Please add a hinged lid to the dust cap of a fibre-connector cleaner. It stays on the cap, opens with a thumb by 180°, and needs at least 3 N to open when shut.

Datum: the cap's axis, x 0 at its rear end. The mouth is at x 18.7, where the cap measures 12.3 mm in z by 8.1 mm in y. Its −y side is flat, at most 4.2 mm from the axis. Two lugs there, |z| 5.1 to 6, have 1.55 mm holes at (3, −5.2). Each hole opens toward −y through a 0.85 mm slot. On the +y side a bead, 0.5 high, 0.9 long and 7 wide, runs along the mouth's edge.

We can't fold or crease a piece after moulding, and the lid is fitted by hand without tools. Indoor use, −10 to 50 °C; 200,000 a year.

Without folding after moulding, a living hinge is out. The cover gets pivots of its own and snaps into the lugs. PP lets pivots and hook flex.

Each pivot is 1.4 mm across, with two flats 1.0 mm apart. With the cover half open, the flats line up with the 0.85 mm slots and are pushed through. Shut or fully open, the pivot stands crosswise in the slot and can't come out.

A side panel 1.4 mm thick and 12 mm wide runs forward past the cap's flat side to the lid, which is 13.2 mm wide and covers the whole mouth. At its +y edge a hook reaches 1.4 mm back over the bead and drops behind it. I estimate about 5 N to open it, to be tested.

The cover parts across its middle, at z 0. Hook, lid and pivots are then all drawn along z, and the mould needs no slide. The gate is on the lid's free edge.

The model, in FreeCAD:

```python
"""Cap cover."""

from math import radians, tan
import FreeCAD as App
import Part
from FreeCAD import Vector

DRAFT = 0.6
SNUG = 0.1
CAP_W = 8.4
CAP_L = 18.7
PIVOT = (3, -5.2)
PIVOT_D = 1.4
BAR_D = 1.6
PIVOT_FLATS = 1
LUG_Z = (5.1, 6)
LID_T = 1.4
LID_H = 13.2
LID_R = 2
PANEL_H = 12
CAP_RIM = CAP_W / 2 - (CAP_L - PIVOT[0]) * tan(radians(DRAFT))
BEAD_L = 0.9
BEAD_H = 0.5
BEAD_RAMP = 0.3
HOOK_L = 1.4


def block(x, y, z):
    """A box between two x, two y and two z."""
    size = [abs(v[1] - v[0]) for v in (x, y, z)]
    return Part.makeBox(*size, Vector(min(x), min(y), min(z)))


def outline(points, inset, z):
    """A counterclockwise outline at height z, moved in by inset, its inner corners rounded."""
    corners = []
    for i, p in enumerate(points):
        a = (p - points[i - 1]).normalize()
        b = (points[(i + 1) % len(points)] - p).normalize()
        n1, n2 = Vector(-a.y, a.x, 0), Vector(-b.y, b.x, 0)
        p = p + Vector(0, 0, z)
        if a.cross(b).z > 0:
            corners.append([p + (n1 + n2) * (inset / (1 + n1.dot(n2)))])
        else:
            corners.append([p + n1 * inset, p + (n1 + n2).normalize() * inset, p + n2 * inset])
    edges = []
    for i, corner in enumerate(corners):
        if len(corner) == 3:
            edges.append(Part.Arc(*corner).toShape())
        edges.append(Part.LineSegment(corner[-1], corners[(i + 1) % len(corners)][0]).toShape())
    return Part.Wire(edges)


(x, y), rim = PIVOT, CAP_RIM + 0.05
face, top, outer, inner, bar = CAP_L + 0.05, rim + BEAD_H + 0.9, y - LID_T / 2, y + LID_T / 2, LUG_Z[0] - SNUG

# side panel, lid, and a hook that springs over the cap's bead
behind = CAP_L - BEAD_L
profile = [Vector(px, py, 0) for px, py in [
    (x, outer), (face + LID_T - 0.4, outer), (face + LID_T, outer + 0.4), (face + LID_T, top - 0.4),
    (face + LID_T - 0.4, top), (face - HOOK_L, top), (face - HOOK_L, rim + 0.3), (face - HOOK_L + 0.2, rim),
    (behind, rim), (behind + BEAD_RAMP, rim + BEAD_H), (face, rim + BEAD_H), (face, inner), (x, inner),
]]
# the inner corners start almost sharp and open out with the draft
cover = Part.makeLoft([
    outline(profile, 0.001, 0),
    outline(profile, LID_H / 2 * tan(radians(DRAFT)), LID_H / 2),
], True, True)
cover = cover.cut(block((0, face - 0.1), (outer - 1, inner + 1), (PANEL_H / 2, LID_H)))
cover = cover.cut(block((0, 2 * x - 0.5), (outer - 1, inner + 1), (bar, LID_H)))

pivot_bar = Part.makeCone(BAR_D / 2, PIVOT_D / 2, bar, Vector(x, y, 0))
# turned so that the cylinder's seam falls on a flat
lug = Part.makeCylinder(PIVOT_D / 2, LUG_Z[1] - bar, Vector(x, y, bar))
lug = lug.rotated(Vector(x, y, 0), Vector(0, 0, 1), 90).common(
    block((x - BAR_D / 2, x + BAR_D / 2), (y - PIVOT_FLATS / 2, y + PIVOT_FLATS / 2), (bar, LUG_Z[1]))
)
cover = cover.fuse(pivot_bar).fuse(lug)
cover = cover.fuse(cover.mirror(Vector(0, 0, 0), Vector(0, 0, 1))).removeSplitter()

lid = block((0, face + 2 * LID_T), (outer - 1, top + 0.05), (-(LID_H - 0.1) / 2, (LID_H - 0.1) / 2))
lid_edges = [
    e for e in lid.Edges
    if e.BoundBox.XLength > 1 and abs(e.CenterOfMass.y - (top + 0.05)) < 1e-4
]
lid = lid.makeFillet(LID_R, lid_edges)

result = cover.common(lid).removeSplitter()
Part.show(result)
```
